A tooth rest supports each cutter tooth while it is ground. Its foot stands on the grinder's table and carries a post.

Requirements:
1. Fixed by one M12 bolt from the table's T-slot. The bolt stands 38 mm above the table, with a 2.5 mm washer and an 8 mm nut. The nut is tightened to 30 N m, which is what the shallow slot takes.
2. The post's axis can be set anywhere from 35 to 150 mm from the slot's centre line, to suit the cutter, and the foot can be turned on its bolt.
3. The post is 15 mm in diameter. Its shank reaches 30 mm down from the foot's top, which is 53 mm above the table. It must be able to go 3 mm lower, and is locked by an M6 set screw 10 mm long.
4. The tooth presses with up to 50 N, 138.5 mm above the table.
5. Room along the table: 45 mm, between other fixtures.
6. 500 a year, in dry grinding dust.

Reach is the main demand, so the foot is a long slotted bar with a boss at one end, cast in iron and milled on its sole and the top of its boss. The slot has straight sides and is milled from the solid. The casting's outer sides have 1 degree of draft.

The slot is 139 mm long and 13 mm wide. An M12 bolt in it, with its washer clear of the boss, lets the post stand from about 32 to 157 mm from the T-slot's centre line, a little more than asked. The bar is 36 mm wide and 19 mm thick, which leaves 8.5 mm of bolt above the nut.

The boss rises to 53 mm. Its 15 mm hole is reamed 40 mm deep, so the post can go 3 mm lower with 7 mm to spare. About 9 mm of iron surrounds the hole at the top, enough thread for the M6 screw, 10 mm below the boss's top.

Sideways, 50 N at 138.5 mm makes 7 N m. On a sole 36 mm wide the bolt needs only 7,000/18 = 390 N to hold that. At full reach the same force also tries to turn the foot with 8 N m, so the nut must be tight. Its 30 N m clamp the foot with about 12,000 N; with a friction of 0.15 at a mean radius of 10 mm, that holds 18 N m.

The part in build123d (millimetres):

```python
"""Rest foot. Slotted foot of the tooth rest.

Origin: on the table, under the post's axis; z points up, and the bar runs toward -y.
TABLE_TOP, REST_BOSS_TOP, REST_Y, REST_SLOT_Y and REST_POST_Y are places in the whole grinder, where the T-slot's centre line is at y = 165."""

import math
from collections import namedtuple
from build123d import *

RIGHT = (1, 0, 0)
BACK = (0, 1, 0)
FRONT = (0, -1, 0)
UP = (0, 0, 1)
DOWN = (0, 0, -1)
CAST_FILLET = 3
CAST_STOCK = 3
DRAFT = 1.5
PITCH = {2: 0.4, 3: 0.5, 4: 0.7, 5: 0.8, 6: 1, 8: 1.25, 10: 1.5, 12: 1.75, 14: 1.5, 16: 2}  # coarse, but for M14
TABLE_TOP = 205
REST_W = 36
REST_Y = (73, 272)
REST_H = 19
REST_SLOT_Y = (90, 229)
REST_SLOT_W = 13
REST_BOSS_TOP = 258
REST_POST_Y = REST_Y[1] - REST_W / 2
REST_POST_D = 15
REST_SHANK = 30
REST_SCREW_Z = -10


def tan(angle):
    return math.tan(math.radians(angle))


def row(count, pitch):
    """Evenly spaced places about zero."""
    return [(k - (count - 1) / 2) * pitch for k in range(count)]


def frame(at, way=UP, turn=0):
    """A place whose z points along way, turned about it; before the turn, its x lies along x, or along y if way does."""
    return Plane(at, x_dir=BACK if abs(Vector(way).X) > 0.999 else None if Vector(way).X else RIGHT, z_dir=way).location * Rot(0, 0, turn)


def outline(points, plane=Plane.XY, radius=0):
    with BuildSketch(plane) as sketch:
        with BuildLine():
            Polyline(*points, close=True)
        make_face()
        if radius:
            fillet(sketch.vertices(), radius)
    return sketch.sketch


def oblong(xs, ys, z=0, radius=0):
    return outline([(xs[0], ys[0]), (xs[1], ys[0]), (xs[1], ys[1]), (xs[0], ys[1])], Plane.XY.offset(z), radius)


def block(xs, ys, zs, mode=Mode.ADD, radius=0):
    extrude(oblong(xs, ys, zs[0], radius), zs[1] - zs[0], dir=UP, mode=mode)


def turned(profile, mode=Mode.ADD, place=Location(), radius=0):
    """A profile of (radius, z) points, revolved about the z of place."""
    revolve(place * outline(profile, Plane.XZ, radius), Axis.Z.located(place), mode=mode)


def boss(places, way, d, length, mode=Mode.ADD):
    with Locations(*[frame(at, way) for at in places]):
        Cylinder(d / 2, length, align=(Align.CENTER, Align.CENTER, Align.MIN), mode=mode)


def drill(places, way, d, depth):
    boss(places, way, d, depth, Mode.SUBTRACT)


Holes = namedtuple("Holes", "name kind places way d depth pitch", defaults=[0])


def core_size(hole):
    """The drill that goes before a tap or reamer."""
    less = {"tap": hole.pitch or PITCH.get(hole.d), "ream": 0.25 if hole.d > 13 else 0.2}
    return math.floor(20 * (hole.d - less.get(hole.kind.split()[0], 0)) + 0.01) / 20


def drill_point(d):
    return d / 2 / tan(59)


def sink(chart):
    """Cuts the holes of a chart; under a blind thread or fit the drill goes deeper."""
    for hole in chart:
        drill(hole.places, hole.way, hole.d, hole.depth)
        if hole.kind in ("drill", "tap", "ream"):
            core, depth = core_size(hole), hole.depth + {"drill": 0, "tap": 3 * PITCH.get(hole.d, 0), "ream": 2}[hole.kind]
            with BuildPart(mode=Mode.PRIVATE) as bit:
                turned([(0, 0), (core / 2, 0), (core / 2, depth), (0, depth + drill_point(core))])
            add([frame(at, hole.way) * bit.part for at in hole.places], mode=Mode.SUBTRACT)


def pulled(section, way, length, angle=DRAFT, mode=Mode.ADD):
    """A section at the parting, drawn out along way with its sides leaning in."""
    prism = Solid.extrude(section.face(), Vector(way) * length)
    sides = prism.faces().filter_by(lambda face: abs(face.normal_at().dot(Vector(way))) < 0.5)
    add(prism.draft(sides, Plane(section.face().center(), z_dir=way), angle), mode=mode)


def slot(place, length, width, depth, mode=Mode.SUBTRACT):
    """A round-ended slot or key along the x of place, and depth along its z."""
    with BuildSketch(Plane(place)) as sketch:
        SlotOverall(length, width)
    extrude(sketch.sketch, depth, mode=mode)


REST_TOP, REST_SLOT = REST_BOSS_TOP - TABLE_TOP, [y - REST_POST_Y for y in REST_SLOT_Y]
REST_FOOT_HOLES = [Holes("post", "ream", [(0, 0, REST_TOP)], DOWN, REST_POST_D, REST_SHANK + 10),
                   Holes("set screw", "tap through", [(0, REST_W / 2, REST_TOP + REST_SCREW_Z)], FRONT, 6, (REST_W - REST_POST_D) / 2 + 1)]


def rest_casting():
    r, top = REST_W / 2 - 1, REST_TOP + CAST_STOCK
    with BuildPart() as casting:
        with BuildSketch(Plane.XY.offset(-CAST_STOCK), mode=Mode.PRIVATE) as sole:
            with Locations((0, sum(REST_Y) / 2 - REST_POST_Y)):
                SlotOverall(REST_Y[1] - REST_Y[0], REST_W, rotation=90)
        pulled(sole.sketch, UP, top + CAST_STOCK, 1)
        turned([(r, REST_H), (REST_Y[1], REST_H), (REST_Y[1], 2 * top), (r - (2 * top - REST_H) * tan(1), 2 * top)], Mode.SUBTRACT, Rot(0, 0, -90), CAST_FILLET)
        fillet(casting.edges().filter_by_position(Axis.Z, REST_H - 0.01, REST_H + 0.01).filter_by_position(Axis.Y, -REST_Y[1], -REST_W), 1.5)
    return casting.part


casting = rest_casting()
with BuildPart() as foot:
    add(casting)
    block(row(2, 2 * REST_W), (-REST_Y[1], REST_W), (0, REST_TOP), Mode.INTERSECT)
    slot(frame((0, sum(REST_SLOT) / 2, 0), UP, 90), REST_SLOT[1] - REST_SLOT[0], REST_SLOT_W, REST_H)
    sink(REST_FOOT_HOLES)

result = foot.part
```
